Front crank of an indoor drawing toy, one in each of 30,000 a year. It turns a plug-on arm with 34 N mm. Datum: turning axis x0, arm along +x; z0 lies 10.5 above the motor's face; mm.
- Motor shaft: Ø5, flats 3 apart from z−6.5 to its tip, z−0.5.
- Bearing: 17×23×4, z−7.5 to −3.5; inner ring Ø18.7.
- Second crank, same axis: hub Ø20 from z4.2 up, with a Ø6 boss on the axis down to z2.15; its arm runs at z−0.8 to 4.2, inside R16 only from z0.4 up, and never within 39° of yours.
- Spring to that crank: hooks on at R22, 174°, z2.1; up to 1.4 N.
- Arm's socket: cone Ø9 at x68, 5° a side, 7.65 deep, centred on z0; keyway on top for 2.6×1.0. A magnet lies in its floor; yours, a stepped ring Ø6×6 with a Ø2 bore and a Ø4.4×1 step, magnetised after moulding, must come within 0.2 and never get loose.
- Body slot: z−5 to 10 at R57–62; the crank tilts 4° in it.
- Worst load: 5.3 N upward at x110.

Press fits, a running life and a tapered plug suggest acetal, moulded round the magnet. A 1 mm lip over the magnet's step keeps it in for good.

The hub has a journal for the bearing with crush ribs, so the motor shaft does not carry the arm's weight alone. Inside, a seat 0.1 mm tighter than the flats takes the torque.

The stub lies from z 0 to 5 and is 8 mm wide. Near the axis it is pointed and only 3.8 mm high, which passes under the other hub by 0.4 mm. A keel stiffens it underneath and fades out at x 42. There the lifting load gives 5.3 x 68 = 360 N mm on a grooved section of 28 mm³, or 13 MPa. The grooves keep the wall even for moulding.

The plug is 7.5 mm long, so cone and key seat 0.15 mm before the magnets meet. The tail carries a 2.2 mm post with a lip over the spring's hook.

The part in CadQuery (millimetres):

```python
"""Crank."""

import math
import cadquery as cq

DRAFT = 1.0
DEEP_DRAFT = 0.6  # long posts, bores and ribs
LEAD_IN = 0.4
SHAFT_PRESS = 0.1
CRUSH_R, CRUSH_PRESS, SEAT_PLAY = 0.4, 0.16, 0.06  # the bearing's journal has play, and grips by straight ribs that give
ARM_Z = 54.5
ROD_CORE_W = 2.2
SOCKET_X = 68.0
PLUG_D, PLUG_L, PLUG_TAPER, KEY_W, KEY_H = 9.0, 7.5, 5.0, 2.6, 1.0
MAGNET_D, MAGNET_BORE, MAGNET_T, MAGNET_LIP, MAGNET_STEP_D = 6.0, 2.0, 6.0, 1.0, 4.4  # stepped, and moulded in behind a lip
STUB_W, STUB_H, STUB_GROOVE_W, STUB_GROOVE_H = 8.0, 5.0, 1.6, 0.9
HUB_D, HUB_T, HUB_GAP, KEEL_X = 20.0, 3.0, 4.2, (24, 42)  # the hubs lie HUB_GAP apart; each stub fills that level
CRANK_BEARING = dict(bore=17.0, inner=18.7, outer=23.0, lip=21.3, width=4.0)  # 6703ZZ
TAIL_R, TAIL_SKEW, TAIL_ROOT_W, HOOK_POST_D, HOOK_POST_H, HOOK_LIP_T = 22.0, 6, 8.0, 2.2, 2.9, 0.9
SHAFT_D, SHAFT_AF, SHAFT_L, SHAFT_FLAT_L = 5.0, 3.0, 10.0, 6.0
MOTOR_GAP = 10.5
DECK_Z = 51.0


def lean(height, angle=DRAFT):
    """What a drafted face gains over that height."""
    return abs(height) * math.tan(math.radians(angle))


STUB_END_X = SOCKET_X - 0.4


def turned(points):
    """Revolves an (r, z) outline about the upright through the origin."""
    return cq.Workplane("XZ").polyline(points).close().revolve(360, (0, 0, 0), (0, 1, 0))


def block(x0, x1, width, root, tip, draft):
    """An upright pocket, of that plan at the height root and narrower toward tip."""
    return cq.Workplane("XY", origin=((x0 + x1) / 2, 0, root)).rect(x1 - x0, width).extrude(tip - root, taper=draft)


def across(points):
    """Extrudes an (x, z) outline over more than the stub's width."""
    return cq.Workplane("XZ").polyline(points).close().extrude(STUB_W, both=True)


def flatted(d, flats, z):
    """The section of a stepper's shaft, at the height z."""
    r, y = d / 2, flats / 2
    x = math.sqrt(r**2 - y**2)
    return (
        cq.Workplane("XY", origin=(0, 0, z))
        .moveTo(x, -y)
        .threePointArc((r, 0), (x, y))
        .lineTo(-x, y)
        .threePointArc((-r, 0), (-x, -y))
        .close()
    )


half, end, low = STUB_W / 2, STUB_END_X, HOOK_POST_H + HOOK_LIP_T
seat, journal = DECK_Z - ARM_Z, (CRANK_BEARING["bore"] - SEAT_PLAY) / 2
foot, flats, boss = 2.1 - MOTOR_GAP, SHAFT_L - SHAFT_FLAT_L - MOTOR_GAP + 0.2, SHAFT_D / 2 + 1.8
rim, shoulder, post = seat - CRANK_BEARING["width"], CRANK_BEARING["inner"] / 2 - 0.05, HOOK_POST_D / 2

# Tail, with a post for the bias spring, and a lip over its hook
hook_lip = (
    cq.Workplane("XY", origin=(-TAIL_R, 0, HOOK_POST_H))
    .moveTo(0, -post)
    .lineTo(-1, -post)
    .threePointArc((-1 - post, 0), (-1, post))
    .lineTo(0, post)
    .close()
    .extrude(HOOK_LIP_T)
)
tail = (
    cq.Workplane("XY")
    .polyline([(0, -TAIL_ROOT_W / 2), (0, TAIL_ROOT_W / 2), (-TAIL_R, post), (-TAIL_R, -post)])
    .close()
    .extrude(-HUB_T)
    .union(cq.Workplane("XY", origin=(-TAIL_R, 0, -HUB_T)).circle(post).extrude(HUB_T + low))
    .union(hook_lip)
    .rotate((0, 0, 0), (0, 0, 1), -TAIL_SKEW)
)

# Grooved stub; near the axis it is pointed and low, to pass the other crank
stub = (
    cq.Workplane("XY")
    .polyline([(4.5, -1), (14, -half), (end + 1, -half), (end + 1, half), (14, half), (4.5, 1)])
    .close()
    .extrude(STUB_H, taper=DEEP_DRAFT)
    .cut(across([(0, low), (HUB_D - 4, low), (HUB_D, STUB_H), (0, STUB_H)]))
    .cut(cq.Workplane("XY", origin=(end + 1, 0, 0)).rect(2, 2 * STUB_W).extrude(STUB_H))
)

# Keel, tail and hub
keel = (
    cq.Workplane("XY")
    .polyline([(0, -HUB_D / 2 + 1), (KEEL_X[0], -half), (KEEL_X[1], -half),
               (KEEL_X[1], half), (KEEL_X[0], half), (0, HUB_D / 2 - 1)])
    .close()
    .extrude(-HUB_T)
)
hub = turned([
    (0, HUB_GAP / 2 - 0.05), (2.2, HUB_GAP / 2 - 0.05), (3, 0), (HUB_D / 2, 0), (HUB_D / 2, -HUB_T),
    (shoulder, -HUB_T), (shoulder, seat), (journal, seat),
    (journal - lean(seat - rim), rim + LEAD_IN), (journal - LEAD_IN, rim), (journal - 1.6, rim),
    (journal - 1.7, 0.8 - HUB_T), (boss + 0.1, 0.8 - HUB_T), (boss, foot), (0, foot),
])
part = (
    stub.union(keel)
    .cut(across([(KEEL_X[0] + 2, -HUB_T), (KEEL_X[1], 0), (KEEL_X[1], -HUB_T)]))
    .union(tail)
    .union(hub)
)

# Ribs with a lead-in at their tip, that grip the bearing's bore; their seams lie inside the wall
rib_tip = rim + 0.5
rib = turned([
    (0, rib_tip), (CRUSH_R / 3, rib_tip), (CRUSH_R, rib_tip + LEAD_IN), (CRUSH_R, seat), (0, seat),
]).rotate((0, 0, 0), (0, 0, 1), 180)
crush_ribs = (
    cq.Workplane("XY")
    .polarArray((CRANK_BEARING["bore"] + CRUSH_PRESS) / 2 - CRUSH_R, -7.5, 360, 12)
    .eachpoint(lambda loc: rib.val().moved(loc))
)
part = part.union(crush_ribs)

# A press fit on the flats of a stepper's shaft, which enters along +z by a lead-in
bore_r = (SHAFT_D + 0.1) / 2
shaft_hole = turned([(0, foot), (bore_r + LEAD_IN, foot), (bore_r, foot + LEAD_IN), (bore_r, flats), (0, flats)])
part = (
    part.cut(shaft_hole)
    .cut(flatted(SHAFT_D - SHAFT_PRESS, SHAFT_AF - SHAFT_PRESS, flats).extrude(SHAFT_L - MOTOR_GAP + 0.2 - flats))
    .cut(flatted(SHAFT_D, SHAFT_AF + 1, flats).extrude(1, taper=30))
)

cored_keel = (HUB_D / 2 + 1, KEEL_X[1] - 5)
groove_l, groove_lean = end - 1 - HUB_D, lean(STUB_GROOVE_H, 5)
top_groove = (
    cq.Workplane("XY", origin=(HUB_D + groove_l / 2, 0, STUB_H - STUB_GROOVE_H))
    .rect(groove_l - 2 * groove_lean, STUB_GROOVE_W - 2 * groove_lean)
    .workplane(offset=STUB_GROOVE_H)
    .rect(groove_l, STUB_GROOVE_W)
    .loft()
)
part = (
    part.cut(block(*cored_keel, ROD_CORE_W, -HUB_T, 0.9, DRAFT))
    .cut(block(cored_keel[1] - 1, end - 2.5, STUB_GROOVE_W, -HUB_T, STUB_GROOVE_H, DRAFT))
    .cut(top_groove)
)

# Tapered plug round its magnet: a cone with a wedge key, both of their named size at the socket's mouth
tip_x = SOCKET_X + PLUG_L
near, far = (math.tan(math.radians(PLUG_TAPER)) * (x - SOCKET_X) for x in (end, tip_x))
key = (
    cq.Workplane("YZ", origin=(end, 0, PLUG_D / 2 - near))
    .rect(KEY_W - 2 * near, 2 * KEY_H)
    .workplane(offset=tip_x - end)
    .center(0, near - far)
    .rect(KEY_W - 2 * far, 2 * KEY_H)
    .loft()
)
cone = cq.Solid.makeCone(PLUG_D / 2 - near, PLUG_D / 2 - far, tip_x - end)
plug = (
    cq.Workplane(obj=cone.moved(cq.Plane.named("YZ", (end, 0, 0)).location))
    .union(key)
    .faces(">X")
    .edges()
    .chamfer(0.3)
)
plug_root = cq.Solid.makeCone(1.0, half - 0.1, 3.4, cq.Vector(end - 3.4, 0, 0), cq.Vector(1, 0, 0))
part = part.union(plug).union(cq.Workplane(obj=plug_root))

plug_end = cq.Workplane("YZ", origin=(tip_x, 0, 0))
part = (
    part.cut(plug_end.circle(MAGNET_STEP_D / 2).extrude(-MAGNET_LIP))
    .cut(plug_end.workplane(offset=-MAGNET_LIP).circle(MAGNET_D / 2).extrude(MAGNET_LIP - MAGNET_T))
    .cut(plug_end.circle(MAGNET_BORE / 2).extrude(-MAGNET_T - 1.2))
)

result = part
```
